- Cover of the compartment for two AA cells in a toy's remote control.
- Datum: middle of the compartment's mouth; y along the cells, z into the compartment, mm.
- The mouth's frame: 33.4 wide, y −30.2 to 30.2. The recess round it is 33.6 wide, from y −35.2 to 40.2, and 3.6 deep outside the mouth.
- At one end a fixed bridge, 13.8 wide, spans y −34.4 to −31.4; its inner face is at z −1.75.
- At the other end a threaded M2 insert at y 33. The M2 x 6 screw has a head 1.6 high, and a 4 mm washer behind the cover keeps it captive.
- Cells: 14.3 diameter, axes at x ±7.4, z 7.4.
- It must open only with a tool and hold 46 g of cells in a fall.
- Indoors, 100,000 a year.

One screw has to secure the whole door, so the other end hooks. A tab 10 mm wide and 3.6 long slides behind the bridge, and the screw then holds the opposite lug.

The door is an ABS plate, 1.6 mm thick, which leaves 0.15 mm between tab and bridge. With the 1.6 mm screw head on top, it still lies 0.4 mm below the handset's surface, so the screw doesn't scratch a table.

The 2.4 mm hole lets the M2 screw turn freely, while the 4 mm washer can't pass it. The screw stays with the door when it is off.

A rib along the middle, 40 mm long and 2.5 high, stiffens the plate. It stands in the valley between the two cells, where it costs no depth. Three shallow grooves near the screw give a fingertip some grip.

Everything draws straight out of a two-part mould, which is gated on the hidden tab.

CAD program (CadQuery, mm):

```python
"""Handset door."""

import cadquery as cq

DRAFT = 1.0
CELL_L = 50.3
CELL_PITCH = 14.8
BAY_WALL = 1.6
DOOR_T = 1.6
PLATE_T = 0.5
PIP_H = 1.0
CELL_SPRING_L = 4.5
PLATE_Y = (PIP_H + CELL_L + CELL_SPRING_L) / 2  # the faces of the contact plates at the cells' ends
BAY_END = PLATE_Y + PLATE_T + BAY_WALL
DOOR_SCREW_Y = BAY_END + 3.0
TAB_HALF = 5.0
TAB_L = 3.6
DOOR_SCREW_D = 2.0


def whole(half):
    """A symmetric outline from its half at x > 0."""
    return half + [(-x, y) for x, y in reversed(half)]


def contour(outline, z=0.0, inset=0.0):
    """The closed wire of an anticlockwise outline at height z, moved inward by inset."""
    points = [cq.Vector(x, y, z) for x, y in outline]
    up = cq.Vector(0, 0, 1)
    moved = []
    for k, p in enumerate(points):
        m = up.cross((p - points[k - 1]).normalized())
        n = up.cross((points[(k + 1) % len(points)] - p).normalized())
        moved.append(p + (m + n) * (inset / (1 + m.dot(n))))
    return cq.Wire.makePolygon(moved, close=True)


def pad(outline, levels):
    """An outline lofted through levels (height, inset): draft, chamfers and steps."""
    return cq.Solid.makeLoft([contour(outline, z, inset) for z, inset in levels], True)


def door_outline(cells):
    half = cells * CELL_PITCH / 2 + BAY_WALL
    return whole([
        (TAB_HALF - 1, -BAY_END - TAB_L),
        (TAB_HALF, -BAY_END - TAB_L + 1),
        (TAB_HALF, -BAY_END),
        (half, -BAY_END),
        (half, BAY_END),
        (7, BAY_END),
        (3, DOOR_SCREW_Y + 2.7),
    ])


cells = 2

door = cq.Workplane(obj=pad(door_outline(cells), [(0, 0), (0.4 - DOOR_T, 0.02), (-DOOR_T, 0.4)]))

ribs = (
    cq.Workplane("XY")
    .rarray(CELL_PITCH, 1, cells - 1, 1)
    .rect(1.2, 40)
    .extrude(2.5, taper=DRAFT)
)

screw_hole = (
    cq.Workplane("XY", origin=(0, DOOR_SCREW_Y, -DOOR_T))
    .circle((DOOR_SCREW_D + 0.4) / 2)
    .extrude(DOOR_T)
)

grooves = (
    cq.Workplane("XY", origin=(0, 0, -DOOR_T))
    .pushPoints([(0, y) for y in (18, 20.5, 23)])
    .rect(12, 1)
    .extrude(0.3)
)

result = door.union(ribs).cut(screw_hole).cut(grooves)
```
